Datum: turning axis at the top face of a terminal housing; x along the housing, z up; mm.

- Closed, the cover hides four screws. Turned 90° anticlockwise it must bare them all, and it needs a stop at each end.
- Housing: 56.5 × 30.5. Down to z = −5, where x and y have the same sign, it is cut back to a Ø56.8 disc trimmed at y = ±13.85, plus a Ø40.6 disc trimmed at y = ±15.25.
- Screw openings: 8 wide, centred x = ±18.8, y to ±10.
- Pivot: socket 8.1 × 6.7, corners 1.2, long side on x, floor at z = −1.4. Below it a hole for a 2.2 × 9.5 tapping screw, head Ø4.2 × 1.8.
- Two ribs on the housing stand 0.15 high.
- Seal wire: holes Ø1.8 along y at x = ±26.1, z = −2.2.
- Label: 45.5 × 25.5 × 0.1, hiding the screw.
- A finger pushes one end with up to 10 N. Indoor use, flame-retardant; 20,000 a year.

Hiding the screws and baring them by rotation alone sets the outline: 60 × 30.5 mm, long enough to cover both pairs and almost narrow enough to stand between them when turned. I mould it in flame-retardant polycarbonate with a 1.8 mm plate, riding 0.3 mm above the housing.

The long sides are notched to about 13.85 mm from the axis. Turned, that edge clears the screw openings, which start at 14.8 mm, by about 0.95 mm.

Skirts 5 mm deep close both ends, but along the sides they stay only at two opposite corners; full ones would strike the housing. These short skirts are also the stops. Closed, their inner faces meet the cut-back wall. Open, their ends meet the housing's sides. Each has a seal hole, made by a side pin in the mould.

An 8 × 6.6 mm key drops into the pivot. Being oblong, it can't go in a quarter turn wrong. The screw head sinks below the label's 0.1 mm recess, and sunken arrows show which way to turn.

CAD program (CadQuery, mm):

```python
"""Cover."""

import math
import cadquery as cq

EDGE_R = 0.8
DRAFT = 1
POCKET_DRAFT = 0.5
PLAY, RUN_PLAY = 0.1, 0.25
HOUSING_D = 30.5
HOUSING_H = 16
SEAL_D, SEAL_X, SEAL_LEVEL = 1.8, 26.1, 13.8  # for a sealing wire
FRONT = HOUSING_D / 2
COVER_L = 60
COVER_T = 1.8
COVER_GAP = 0.3
COVER_R = 1.3
SKIRT_T, SKIRT_H, NOTCH_FLARE = 1.3, 5, 1.4
LABEL_L = 45.5
LABEL_W = 25.5
LABEL_R = 1.5
LABEL_SINK = 0.1
ARROW_R, ARROW_SPAN, ARROW_W, ARROW_HEAD, ARROW_D = 27, 28, 0.8, 2.4, 0.25
KEY_L, KEY_W, KEY_H, KEY_R, KEY_FLOOR, KEY_BORE, KEY_HOLE = 8, 6.6, 1.7, 1.2, 1.1, 4.6, 2.4
NOTCH_X = FRONT + PLAY
COVER_LEVEL = HOUSING_H + COVER_GAP


def half_turn(body):
    return body.rotate((0, 0, 0), (0, 0, 1), 180)


def cover_room():
    """The hollow under the cover. Skirts stay at both ends and at two opposite corners."""
    end, side = COVER_L / 2 - SKIRT_T, FRONT - SKIRT_T
    corner = NOTCH_X - SKIRT_T
    return (
        cq.Workplane("XY", origin=(0, 0, -SKIRT_H))
        .polyline([
            (-end, -side), (-corner, -side), (-corner, -HOUSING_D), (end, -HOUSING_D),
            (end, side), (corner, side), (corner, HOUSING_D), (-end, HOUSING_D),
        ])
        .close()
        .extrude(SKIRT_H, taper=POCKET_DRAFT)
    )


def make_arrow():
    """One turning arrow, sunk from the top of the plate."""
    inner, outer = ARROW_R - ARROW_W / 2, ARROW_R + ARROW_W / 2
    c, s = math.cos(math.radians(ARROW_SPAN / 2)), math.sin(math.radians(ARROW_SPAN / 2))
    shaft = (
        cq.Workplane("XY", origin=(0, 0, COVER_T))
        .moveTo(outer * c, -outer * s)
        .threePointArc((outer, 0), (outer * c, outer * s))
        .tangentArcPoint((inner * c, inner * s), relative=False)
        .tangentArcPoint((inner * c, -inner * s), relative=False)
        .tangentArcPoint((outer * c, -outer * s), relative=False)
        .close()
        .extrude(-ARROW_D)
    )
    # Equilateral head, its centroid on the shaft's end
    tip, half_w = ARROW_HEAD / 2, ARROW_HEAD / 2 * math.sqrt(3) / 2
    head = (
        cq.Workplane("XY", origin=(0, 0, COVER_T))
        .polyline([(ARROW_R - half_w, -tip / 2), (ARROW_R + half_w, -tip / 2), (ARROW_R, tip)])
        .close()
        .extrude(-ARROW_D)
        .rotate((0, 0, 0), (0, 0, 1), ARROW_SPAN / 2)
    )
    return shaft.union(head)


def make_cover():
    """Its plate lies on z = 0, which is 0.3 mm above the brief's datum."""
    height = SKIRT_H + COVER_T
    cover = (
        cq.Workplane("XY", origin=(0, 0, -SKIRT_H))
        .placeSketch(cq.Sketch().rect(COVER_L, HOUSING_D).vertices().fillet(COVER_R))
        .extrude(height, taper=DRAFT)
        .faces(">Z").edges().fillet(EDGE_R)
        .cut(cover_room())
    )

    # Notches clear the screws when open; the short skirts' ends are the opening stop
    edge, floor = -FRONT - SKIRT_T, -FRONT + SKIRT_T
    outline = [(-NOTCH_X, edge), (NOTCH_X + NOTCH_FLARE, edge), (NOTCH_X - NOTCH_FLARE, floor), (-NOTCH_X, floor)]
    low = cq.Workplane("XY", origin=(0, 0, -SKIRT_H)).polyline(outline).close().val()
    high = (
        cq.Workplane("XY", origin=(0, 0, COVER_T))
        .polyline(outline)
        .close()
        .offset2D(height * math.tan(math.radians(DRAFT)), "intersection")
        .val()
    )
    notch = cq.Workplane(obj=cq.Solid.makeLoft([low, high]))
    cover = cover.cut(notch).cut(half_turn(notch))

    # Key with the screw's seat; oblong, so that the cover can't be fitted a quarter turn wrong
    key = cq.Workplane("XY").rect(KEY_L, KEY_W).extrude(-KEY_H).edges("|Z").fillet(KEY_R)
    cover = (
        cover.union(key)
        .faces(">Z").workplane(origin=(0, 0, 0))
        .cboreHole(KEY_HOLE, KEY_BORE, COVER_T + KEY_H - KEY_FLOOR)
    )

    # Label recess, turning arrows and seal holes
    label = (
        cq.Workplane("XY", origin=(0, 0, COVER_T))
        .placeSketch(
            cq.Sketch()
            .rect(LABEL_L + 2 * RUN_PLAY, LABEL_W + 2 * RUN_PLAY)
            .vertices()
            .fillet(LABEL_R + RUN_PLAY)
        )
        .extrude(-LABEL_SINK)
    )
    arrow = make_arrow()
    cover = cover.cut(label).cut(arrow).cut(half_turn(arrow))
    for side in (-1, 1):
        cover = cover.cut(
            cq.Workplane("XZ", origin=(side * SEAL_X, side * FRONT, SEAL_LEVEL - COVER_LEVEL))
            .circle(SEAL_D / 2)
            .extrude(2 * SKIRT_T, both=True)
        )
    return cover


result = make_cover()
```
